The knee of a walking machine turns on a flanged ball bearing set in a cheek with a round end of 52 mm diameter. The bearing needs a cover that keeps it from moving outward and guards it from dust and fingers. From the cheek's outer face, a recess of 28.5 mm diameter leads to the bearing's flange, 1 mm down; the knee pin's 12 mm head stands 1 mm proud of that face and turns relative to the cheek, as does the bearing's inner ring, about 15 mm across. The cover may stand out 5 mm at most, sees only sideways pushes, and is made twelve times a year.

A turned disc of 6061-T6, 50 mm across and 3 mm thick, stays 1 mm inside the cheek's round edge.

On its back a 28.3 mm pilot centres it in the recess. The pilot is 0.85 mm high and stops 0.15 mm short of the flange, so the bearing is shut in but not squeezed when the screws are tightened. The pilot is hollowed to 21 mm, which keeps it over the outer ring and away from the turning inner one.

The 13 mm centre hole leaves 0.5 mm all round the pin's head. Three countersunk M3 screws on a 38 mm circle lie flush, so nothing catches a passing leg. Pilot, hollow and rim are turned in one chucking and share one axis.

The model, in CadQuery:

```python
"""Knee cover."""

import cadquery as cq

CLEAR = {3: 3.4, 4: 4.5, 5: 5.5, 6: 6.6}
SINK = {3: 6.72, 4: 8.96}  # ISO 10642 heads
KNEE_BEARING = (10, 26, 8)
CHEEK_IN = 16
CHEEK_OUT = 25
COVER_D, COVER_THICK, COVER_BORE, COVER_EDGE = 50, 3, 13, 1
COVER_PILOT, COVER_RELIEF, COVER_CIRCLE, COVER_PLAY = 28.3, 21, 38, 0.15
COVER_STEP = CHEEK_OUT - CHEEK_IN - KNEE_BEARING[2] - COVER_PLAY


def cover_back(bore):
    """The pilot that enters the cheek's recess and shuts the bearing's flange in."""
    return [(bore / 2, 0), (COVER_RELIEF / 2, 0), (COVER_RELIEF / 2, -COVER_STEP), (COVER_PILOT / 2, -COVER_STEP), (COVER_PILOT / 2, 0)]


def make_knee_cover():
    r, b = COVER_D / 2, COVER_BORE / 2
    return (
        cq.Workplane("XZ")
        .polyline([*cover_back(COVER_BORE), (r, 0), (r, COVER_THICK - COVER_EDGE), (r - COVER_EDGE, COVER_THICK), (b, COVER_THICK)])
        .close()
        .revolve(360, (0, 0), (0, 1))
        .faces(">Z")
        .workplane(origin=(0, 0, COVER_THICK))
        .polarArray(COVER_CIRCLE / 2, 90, 360, 3)
        .cskHole(CLEAR[3], SINK[3], 90)
    )


result = make_knee_cover()
```
